- Carries the ground rollers inside a robot's track loop, and is the shelf under a battery and a radio. One piece must serve left and right.
- Datum: the side plate's outer face, mid-length of the rail; heights from the axle line.
- Side plate: 4.5 mm holes at 0, ±58.5 and ±117 along, height -58.
- Sixteen rollers, 18.5 mm across, 24 long, 19.5 apart, axes at height -62.0, inner ends 25.65 out. Each turns on a 5 mm shoulder screw with 6 mm of M4 thread.
- Battery (1.4 kg, 127 long, 62 deep) stands at height -50; the radio box, held by the side plate, ends at -49.5.
- Track lugs pass below height -66.8.
- Rear wheel: radius 71.3, centre 208 behind on the axle line; slides 7 forward.
- A stair edge under one roller on each side of the robot: 280 N a roller.
- Mud and water. 400 a year.

One milled bar of 7075-T6 does both jobs: a 1.8 mm shelf, 58 mm deep, with a keel below it for the rollers.

Each roller screw gets a boss 11 mm deep. Its shoulder is let 5 mm into the boss, so the shoulder takes the bending and not the M4 thread. With the load 14.65 mm from the middle of that seat, the pressure at its mouth is about 210 MPa, under half the yield strength.

The same load pulls on the mounting screws with 280 x 37.65 / 8 = 1.3 kN, so their holes are tapped 11 mm deep into 7 mm ribs. These ribs lie between rollers. Most of the rest of the keel is pocketed down to a 4 mm web.

Slots through the shelf let water out. The last 5 mm at each end drops to height -56, because the sliding wheel would otherwise hit the shelf. The rail is symmetrical end to end, so it fits both sides.

The part in CadQuery (millimetres):

```python
"""Roller rail."""

import math
import cadquery as cq

TOOTH_PITCH = 12
WHEEL_TEETH = 38
CORD = 1.3  # the pitch line lies this far above a track's inner face
WHEEL_R = WHEEL_TEETH * TOOTH_PITCH / math.tau - CORD
ROLLERS = 16
ROLLER_PITCH = 19.5
ROLLER_D = 18.5
ROLLER_PIN_D = 5
ROLLER_PIN_SUNK = 5  # the shoulder goes so far into the rail, so that it takes the bending and not the thread
ROLLER_Z = ROLLER_D / 2 - WHEEL_R
PLATE_BOTTOM = -64
RAIL_L = 308
SHELF_Z = -50
SHELF_W = 58
SHELF_T = 1.8
RAIL_KEEL = (14.5, 21.5, 25.5)
RAIL_SCREWS = [(k * 3 * ROLLER_PITCH, -58) for k in range(-2, 3)]
PITCH = {2: 0.4, 2.5: 0.45, 3: 0.5, 4: 0.7, 5: 0.8, 6: 1, 8: 1.25}


def block(x0, x1, y0, y1, z0, z1):
    return cq.Workplane("XY").box(x1 - x0, y1 - y0, z1 - z0, centered=False).translate((x0, y0, z0))


def holes(body, points, z, d, depth):
    """Drills from this z; a positive depth goes up, a negative one down."""
    return body.cut(cq.Workplane("XY", origin=(0, 0, z)).pushPoints(points).circle(d / 2).extrude(depth))


def tapped(body, points, z, d, depth):
    """A blind thread, drilled two pitches deeper."""
    body = holes(body, points, z, d, depth)
    return holes(body, points, z, d - PITCH[d], depth + 2 * PITCH[d])


ROLLERS_AT = [((k - (ROLLERS - 1) / 2) * ROLLER_PITCH, ROLLER_Z) for k in range(ROLLERS)]


def make_roller_rail():
    """A shelf for battery and radio, with a keel for the bogie rollers. x runs along the rail, y up, z outward from the side plate."""
    under, (inner, web, outer) = SHELF_Z - SHELF_T, RAIL_KEEL
    corners = [(SHELF_Z, 0), (SHELF_Z, SHELF_W), (under, SHELF_W), (under, outer), (-66.3, outer), (-66.3, inner), (PLATE_BOTTOM, inner), (PLATE_BOTTOM, 0)]
    rail = cq.Workplane("YZ").polyline(corners).close().extrude(RAIL_L / 2, both=True)

    ribs = [-RAIL_L / 2 - 1.5, *[x for x, _ in RAIL_SCREWS], RAIL_L / 2 + 1.5]
    for start, end in zip(ribs, ribs[1:]):
        rail = rail.cut(block(start + 3.5, end - 3.5, -70, under, 2, inner).edges("|Y").fillet(3.5))
        x0, x1 = max(start + 6, 11 - RAIL_L / 2), min(end - 6, RAIL_L / 2 - 11)
        rail = rail.cut(block(x0, x1, under, SHELF_Z, outer + 6, SHELF_W - 7).edges("|Y").fillet(8.5))  # drains the shelf

    for x, _ in ROLLERS_AT[:-1]:  # bays between the rollers' bosses; at a rib they open from outside
        at_rib = x + ROLLER_PITCH / 2 in ribs
        z0, z1 = (web - 2, outer + 5) if at_rib else (6, web)
        rail = rail.cut(block(x + 4, x + ROLLER_PITCH - 4, -70, under, z0, z1).edges("|Y").fillet(3.5))

    for x0, x1 in ((-RAIL_L, 5 - RAIL_L / 2), (RAIL_L / 2 - 5, RAIL_L)):  # the ends step down, so that the idler can slide forward
        rail = rail.cut(block(x0, x1, SHELF_Z - 6, 0, 0, SHELF_W))

    rail = tapped(rail, RAIL_SCREWS, 0, 4, 11)
    rail = holes(rail, ROLLERS_AT, outer, 4, inner - outer)
    return holes(rail, ROLLERS_AT, outer, ROLLER_PIN_D, -ROLLER_PIN_SUNK)


result = make_roller_rail()
```
